Each rear wheel of a small rover has a gear motor that hangs under the frame's side rail, and this part holds it. Measured from the wheel's axis at the gearbox's front face, the rail's underside is 21 mm up, its slot for M5 nuts runs 20 mm inboard and its outer edge 10 mm inboard; the gearbox is 36 across, with a 22 mm boss and four M3 threads on a 28 mm circle, and a bearing housing for the wheel's axle bolts on from outboard with four M4 at 22 mm fore and aft and 7 mm up and down. A kerb drop lifts the wheel with 310 N, 52 mm outboard of the face, and six pieces are needed a year.

The wheel's load has to turn a corner from a vertical face to the rail, which suits one bent sheet. It is laser-cut and bent from 4 mm S355.

The gearbox reaches 18 mm up, but a 4 mm foot under the rail comes down to 17. The foot is therefore split by a 34 mm notch, and the gearbox lies between two feet, each 18 wide. Round-ended slots beside the notch free the bends from the motor's face.

At the rail's outer edge the drop gives 310 × 62 = 19.2 N m. Two feet offer 36 × 4² / 6 = 96 mm³, so the stress is 200 MPa. Soft aluminium sheet would yield there; S355 holds 355.

A 22.3 mm hole centres the boss. The M4 holes are tapped in the sheet, since the gearbox leaves little room for nuts. The upper two end only 0.5 mm below the start of the bend, which would pull them oval if they were cut in the flat sheet. They are therefore left out of the laser-cut blank, and drilled 3.3 mm and tapped after bending. The model below shows the finished part, with all four at the thread's full diameter. One M5 goes through each foot.

The part in CadQuery (millimetres):

```python
"""Motor bracket. The origin lies on the axle, in the gearbox's face; Y points outboard."""

from math import cos, radians, sin
import cadquery as cq

CLEAR = {3: 3.4, 4: 4.5, 5: 5.5, 8: 9}
FRAME_W = 300
RAIL = 20
RAIL_Y = (FRAME_W - RAIL) / 2
AXLE_DROP = 21
MOTOR_Y = 160
MOTOR_D = 36
MOTOR_BOSS = 22
MOTOR_PCD = 28
BRACKET_W, BRACKET_T, BRACKET_R, BRACKET_BELOW, BRACKET_PITCH, BRACKET_CORNER, BRACKET_ROUND = 70, 4, 7.5, 19, 50, 4, 14
BRACKET_FOOT = MOTOR_Y - RAIL_Y + RAIL / 2
BRACKET_PILOT = MOTOR_BOSS + 0.3
BRACKET_NOTCH, BRACKET_NOTCH_Z = 34, AXLE_DROP - BRACKET_T - BRACKET_R  # the gearbox lies between the two feet
BRACKET_RELIEFS = [(s * (BRACKET_NOTCH - BRACKET_T) / 2, BRACKET_NOTCH_Z) for s in (-1, 1)]  # centres of the bend reliefs' round ends
CARRIER_HOLES = [(x, y) for x in (-22, 22) for y in (-7, 7)]
MOTOR_HOLES = [(MOTOR_PCD / 2 * cos(radians(a)), MOTOR_PCD / 2 * sin(radians(a))) for a in (45, 135, 225, 315)]

top, t = AXLE_DROP, BRACKET_T

bracket = (
    cq.Workplane("YZ")
    .moveTo(0, -BRACKET_BELOW)
    .lineTo(t, -BRACKET_BELOW)
    .lineTo(t, top - t - BRACKET_R)
    .tangentArcPoint((-BRACKET_R, top), relative=False)
    .lineTo(-BRACKET_FOOT, top)
    .lineTo(-BRACKET_FOOT, top - t)
    .lineTo(-BRACKET_R, top - t)
    .tangentArcPoint((0, top - t - BRACKET_R), relative=False)
    .close()
    .extrude(BRACKET_W / 2, both=True)
)
bracket = bracket.edges("|Y and <Z").fillet(BRACKET_ROUND)
bracket = bracket.edges("|Z and <Y").fillet(BRACKET_CORNER)

notch = (
    cq.Workplane("XY")
    .box(BRACKET_NOTCH, BRACKET_FOOT + t, top - BRACKET_NOTCH_Z, centered=(True, False, False))
    .translate((0, -BRACKET_FOOT, BRACKET_NOTCH_Z))
)
bracket = bracket.cut(notch).union(cq.Workplane("XZ").circle(MOTOR_D / 2).extrude(-t))

holes = (
    cq.Workplane("XZ")
    .circle(BRACKET_PILOT / 2)
    .pushPoints(MOTOR_HOLES)
    .circle(CLEAR[3] / 2)
    .pushPoints(CARRIER_HOLES)
    .circle(2)  # M4, tapped from 3.3; the upper two are not in the blank, but drilled after bending
    .extrude(-t)
)
reliefs = (
    cq.Workplane("XZ")
    .pushPoints([(x, z + t) for x, z in BRACKET_RELIEFS])
    .slot2D(3 * t, t, 90)
    .extrude(-t)
)
rail_holes = (
    cq.Workplane("XY", origin=(0, RAIL_Y - MOTOR_Y, top - t))
    .pushPoints([(-BRACKET_PITCH / 2, 0), (BRACKET_PITCH / 2, 0)])
    .circle(CLEAR[5] / 2)
    .extrude(t)
)

result = bracket.cut(holes).cut(reliefs).cut(rail_holes)
```
